A robot's wrist plugs onto its drive shaft, and this hub passes the drive from the shaft's socket to a belt pulley.

All distances run forward from the hub's rear end.
- Socket: internal involute spline, module 0.8, 34 teeth, 20°, reaching from behind the hub to 15 mm. The wrist is plugged in and pulled off for service, and lengths vary by up to 2 mm.
- Pulley: 20 mm bore, from 17 to 37 mm. Two M4 dog-point screws with 2.4 mm tips sit at 23 mm, a right angle apart.
- Inside, a separate shaft turns at its own speed with 14.5 mm spacers on it. Its 12 × 21 × 5 bearing lies flush with the rear end, with a 1.4 mm wave washer ahead of it.
- A second bearing in the pulley begins at 37 mm.
- Peak torque 5.7 Nm, up to 4,670 rpm.

Yearly need: 300.

The hub is a thin sleeve with teeth outside and a bearing inside, so strength at the tooth root matters. I turn it from 42CrMo4, hob the teeth and grind the bearing seat.

The toothed end is 16.5 mm long, of which 15 mm engage. Its root circle is 25.2 mm and the bearing seat 21 mm, which leaves 2.1 mm of steel. The seat is 6.4 mm deep for bearing and wave washer together. Both ends of the teeth are chamfered, so the wrist finds its socket.

In front, the sleeve shrinks to 20 mm for the pulley's bore. A 16 mm bore clears the turning spacers by 0.75 mm all round and leaves a 2 mm wall. The whole hub is 36 mm long and stops 1 mm short of the second bearing.

Two 2.5 mm holes take the screws' tips, so the drive doesn't rest on friction. Peak torque is 5.7 / 0.010 = 570 N there; if one tip took it all, it would see 126 MPa in shear.

The model, in CadQuery:

```python
"""Spline hub. Its axis is z, which runs forward, and its rear end lies at z = -160."""

import math
import cadquery as cq

BEARINGS = {6001: (12, 28, 8), 6801: (12, 21, 5), 6804: (20, 32, 7), 6807: (35, 47, 7), 6901: (12, 24, 6), 6201: (12, 32, 10)}


def polar(r, angle):
    return r * math.cos(math.radians(angle)), r * math.sin(math.radians(angle))


BACKLASH = 0.05
WRIST_BACK = -89
PULLEY_W = 12


def flank(module, teeth):
    """Radii from root to tip of an involute tooth, each with the tooth's half angle there."""
    pitch, root, tip = module * teeth / 2, module * (teeth / 2 - 1.25), module * (teeth / 2 + 1)
    base = pitch * math.cos(math.radians(20))
    involute = lambda r: math.tan(math.acos(base / r)) - math.acos(base / r)
    low = max(base, root)
    radii = [low + (tip - low) * t for t in (0, 0.3, 1)]
    return root, [(r, math.degrees((math.pi * module / 2 - BACKLASH) / (2 * pitch) + involute(pitch) - involute(r))) for r in radii]


def hob(module, teeth, z0, z1):
    """The cutter that leaves involute teeth on the blank, one of them on +x."""
    root, side = flank(module, teeth)
    half = side[0][1]
    cutter = cq.Workplane("XY", origin=(0, 0, z0)).circle(side[-1][0] + 2).moveTo(*polar(root, -half))
    for k in range(teeth):
        a, b = 360 * k / teeth, 360 * (k + 1) / teeth
        up, down = [polar(r, a - h) for r, h in side], [polar(r, a + h) for r, h in side[::-1]]
        cutter = (
            cutter.lineTo(*up[0])
            .threePointArc(up[1], up[2])
            .lineTo(*down[0])
            .threePointArc(down[1], down[2])
            .lineTo(*polar(root, a + half))
            .lineTo(*polar(root, b - half))
        )
    return cutter.close().extrude(z1 - z0)


OUTER_D = 20
OUTER_WALL = 2
SPLINE_MODULE = 0.8
SPLINE_T = {5: 34, 6: 19}
SPLINE_L = 17
SPLINE_Z = {5: WRIST_BACK - 54, 6: WRIST_BACK - 54 - SPLINE_L}  # the front end of each male spline


def spline_radius(n, modules):
    return SPLINE_MODULE * (SPLINE_T[n] / 2 + modules)


def dog_point_hole(z, angle, wall):
    return (
        cq.Workplane("YZ", origin=(OUTER_D / 2 - wall - 0.5, 0, z))
        .circle(2.5 / 2)
        .extrude(wall + 1)
        .rotate((0, 0, 0), (0, 0, 1), angle)
    )


WAVE_H = 1.4
PULLEY_Z = {6: WRIST_BACK - 23, 5: WRIST_BACK - 36}  # rear faces of the pulleys' toothed rims; this hub carries pulley 5, whose bore reaches further back
HUB_SEAT, HUB_FLOOR, HUB_NOSE = BEARINGS[6801][1] / 2, SPLINE_Z[6] + BEARINGS[6801][2] + WAVE_H, PULLEY_Z[5] + 1
SPLINE_R = spline_radius(5, 0.9)
SPLINE_HUB = [
    (HUB_SEAT, SPLINE_Z[6] + 0.3),
    (HUB_SEAT + 0.3, SPLINE_Z[6]),
    (SPLINE_R - 1, SPLINE_Z[6]),
    (SPLINE_R, SPLINE_Z[6] + 1),
    (SPLINE_R, SPLINE_Z[5] - 1),
    (SPLINE_R - 0.5, SPLINE_Z[5] - 0.5),
    (OUTER_D / 2, SPLINE_Z[5] - 0.5),
    (OUTER_D / 2, HUB_NOSE - 0.5),
    (OUTER_D / 2 - 0.5, HUB_NOSE),
    (OUTER_D / 2 - OUTER_WALL, HUB_NOSE),
    (OUTER_D / 2 - OUTER_WALL, HUB_FLOOR),
    (HUB_SEAT, HUB_FLOOR),
]


def make_spline_hub():
    hub = cq.Workplane("XZ").polyline(SPLINE_HUB).close().revolve(360, (0, 0, 0), (0, 1, 0))
    hub = hub.cut(hob(SPLINE_MODULE, SPLINE_T[5], SPLINE_Z[6], SPLINE_Z[5]))
    for angle in (0, -90):
        hub = hub.cut(dog_point_hole(PULLEY_Z[5] - PULLEY_W, angle, OUTER_WALL))
    return hub


result = make_spline_hub()
```
